- Joins a spin motor to its machine, holds the front bearing and faces acid splashes.
- Datum: the face on the motor body, z0; output side positive; millimetres.
- Body: Ø127 bore; six M3 screws, r66.5, from 18°, entering 5; two Ø4 pins pressed in at r67, 162°/342°.
- Machine: Ø133 pilot bore; ten M4 screws, r71, from 0°; mounting plane z10.
- Bearing: Ø85, z0–10, pushed toward the output side.
- Retainer: Ø109, seats at z6.4, six M3 screws at r50 from 0°, entering 3.3. It leaves room inside Ø88.3 above z3.4.
- Seal: Ø81×2.4, ending at z12.7. Turning hub: Ø76, up to z20.
- Winding leads reach r60.5 and z2.7. The stator core ends at z−3.05, and its Ø122.4 end insulator at z−1.55.
- Loads: 170 N axial, 75 N radial, 6 N m.
- The output side faces down during wet work.
- Make 300 yearly.

Acid and water reach this face, so I use stainless 304, turned from hollow bar and passivated. It stands nitric acid, but hydrochloric and hydrofluoric acid attack it. The brief doesn't name the acid, so that must be known before the steel is ordered. Spigot, bearing seat and seal seat are cut in one chucking, because their common axis sets how true the shaft runs.

The ledge is 150 mm across and 10 mm thick. Its M4 holes have 6 mm of thread and stop short of the underside, and the M3 holes from below stop short of the top, so no hole lets liquid through.

The pilot step is 5.5 mm high. Its top falls 1.8 mm toward the hub, which makes it drain outward when it faces down. The opening leaves 0.5 mm round the hub, and a 1 mm lip covers the seal.

A 123 mm recess clears the retainer, the winding leads and, by 0.3 mm all round, the stator's end insulator. Inside it the bearing seat runs on as a thin rim to z = 3.7, so it holds 6.3 mm of the bearing's width instead of 3.6.

The model, in CadQuery:

```python
"""Flange. Origin: the face that lies on the body. FRONT_BEARING_Z, SHOULDER_Z and SEAL_Z count from the body's rear face, BODY_H lower."""

from math import radians, tan
import cadquery as cq

FLANGE_D, FLANGE_T = 150, 10
STEP_D, STEP_H, DISH = 133, 5.5, 1.8  # pilot for the machine; its top falls toward the hub
BODY_H = 43
HUB_D = 76
HUB_GAP = 0.5
MOUNT_PCD, MOUNT_HOLES = 142, 10
EDGE, LEAD_IN = 0.3, 0.5
TAP_DRILL = {2: 1.6, 3: 2.5, 4: 3.3, 5: 4.2, 8: 6.8, 12: 10.5}
DRILL_POINT, SPOT_POINT = 140, 118
REAM_STOCK, PRESS = 0.2, 0.02
THREAD_L, SHORT_THREAD_L, TAP_ROOM = 6, 4.5, 1.5  # blind tapped holes
BEARING_OD = 85
BEARING_W = 10
FRONT_BEARING_Z = 43
SHOULDER_Z = FRONT_BEARING_Z + BEARING_W
SEAL_OD = 81
SEAL_W = 2.4
SEAL_Z = 53.3
RECESS_D, RECESS_H, SPIGOT_H = 123, 6.4, 2.5
SEAT_RIM_D, SEAT_RIM_Z = 88, 3.7  # the bearing seat runs on as a rim inside the retainer
RETAINER_PCD = 100
RETAINER_SCREWS = 6
STATOR_D = 127
SCREWS, SCREW_ANGLE = 6, 18  # tie screws
TIE_PCD = 133
GUIDE_D = 4
GUIDE_IN = 6
GUIDES = ((67, 162), (67, 342))


def half_section(corners):
    """The section of a turned piece through corners (r, z) or (r, z, chamfer)."""
    points = [corner[:2] for corner in corners]
    section = cq.Sketch().polygon(points + points[:1])
    for r, z, *edge in corners:
        if edge:
            section = section.vertices(cq.selectors.NearestToPointSelector((r, z, 0))).chamfer(edge[0]).reset()
    return section


def turned(corners):
    """The solid turned about Z from its half section."""
    return cq.Workplane("XZ").placeSketch(half_section(corners)).revolve(360, (0, 0, 0), (0, 1, 0))


def hole(d, depth, mouth=0, sized=0, sized_l=0, mouth_angle=SPOT_POINT):
    """A drilled hole from z = 0 downward with its point and its chamfered mouth, tapped or reamed to sized over sized_l."""
    top = sized or d
    side = [(mouth / 2, 0), (top / 2, (top - mouth) / 2 / tan(radians(mouth_angle / 2)))] if mouth else [(top / 2, 0)]
    if sized:
        side += [(sized / 2, -sized_l), (d / 2, -sized_l)]
    return turned([(0, 0), *side, (d / 2, -depth), (0, -depth - d / 2 / tan(radians(DRILL_POINT / 2)))])


def tapped(size, length=THREAD_L):
    return hole(TAP_DRILL[size], length + TAP_ROOM, size + 2 * EDGE, size, length)


def reamed(pin_d, depth):
    return hole(pin_d - REAM_STOCK, depth + 1, pin_d + 2 * EDGE, pin_d - PRESS, depth)


def flipped(tool):
    """The tool turned over, to drill upward."""
    return tool.rotate((0, 0, 0), (1, 0, 0), 180)


def on_circle(tool, pcd, count, z=0, start=0):
    """The tool repeated around a pitch circle at height z."""
    return (
        cq.Workplane("XY", origin=(0, 0, z))
        .polarArray(pcd / 2, start, 360, count)
        .eachpoint(lambda loc: tool.val().moved(loc), True)
    )


SEAT_TOP, SEAL_TOP = SHOULDER_Z - BODY_H, SEAL_Z + SEAL_W - BODY_H
FLANGE_SEATS = [(HUB_D / 2 + HUB_GAP, SEAL_TOP), (SEAL_OD / 2, SEAL_TOP), (SEAL_OD / 2, SEAT_TOP, EDGE), (BEARING_OD / 2, SEAT_TOP), (BEARING_OD / 2, SEAT_RIM_Z, LEAD_IN),
                (RECESS_D / 2, SEAT_RIM_Z), (RECESS_D / 2, -SPIGOT_H, EDGE)]
FLANGE_RIM = [(STATOR_D / 2, -SPIGOT_H, EDGE), (STATOR_D / 2, 0), (FLANGE_D / 2, 0, EDGE)]
FLANGE_STEP = [(STEP_D / 2, FLANGE_T + STEP_H, EDGE), (STEP_D / 2, FLANGE_T), (FLANGE_D / 2, FLANGE_T, EDGE)]
FLANGE_MOUTH = (HUB_D / 2 + HUB_GAP, FLANGE_T + STEP_H - DISH)
TROUGH_D = RECESS_D - 1  # the room for the retainer

trough = (
    cq.Workplane("XY", origin=(0, 0, SEAT_RIM_Z))
    .circle(TROUGH_D / 2)
    .circle(SEAT_RIM_D / 2)
    .extrude(RECESS_H - SEAT_RIM_Z)
)

flange = (
    turned(FLANGE_SEATS + FLANGE_RIM + FLANGE_STEP[::-1] + [FLANGE_MOUTH])
    .cut(trough)
    .cut(on_circle(tapped(4), MOUNT_PCD, MOUNT_HOLES, z=FLANGE_T))
    .cut(on_circle(flipped(tapped(3)), TIE_PCD, SCREWS, start=SCREW_ANGLE))  # tie screws
    .cut(on_circle(flipped(tapped(3, SHORT_THREAD_L)), RETAINER_PCD, RETAINER_SCREWS, z=RECESS_H))  # retainer screws
)
for r, angle in GUIDES:
    flange = flange.cut(flipped(reamed(GUIDE_D, GUIDE_IN)).translate((r, 0, 0)).rotate((0, 0, 0), (0, 0, 1), angle))

result = flange
```
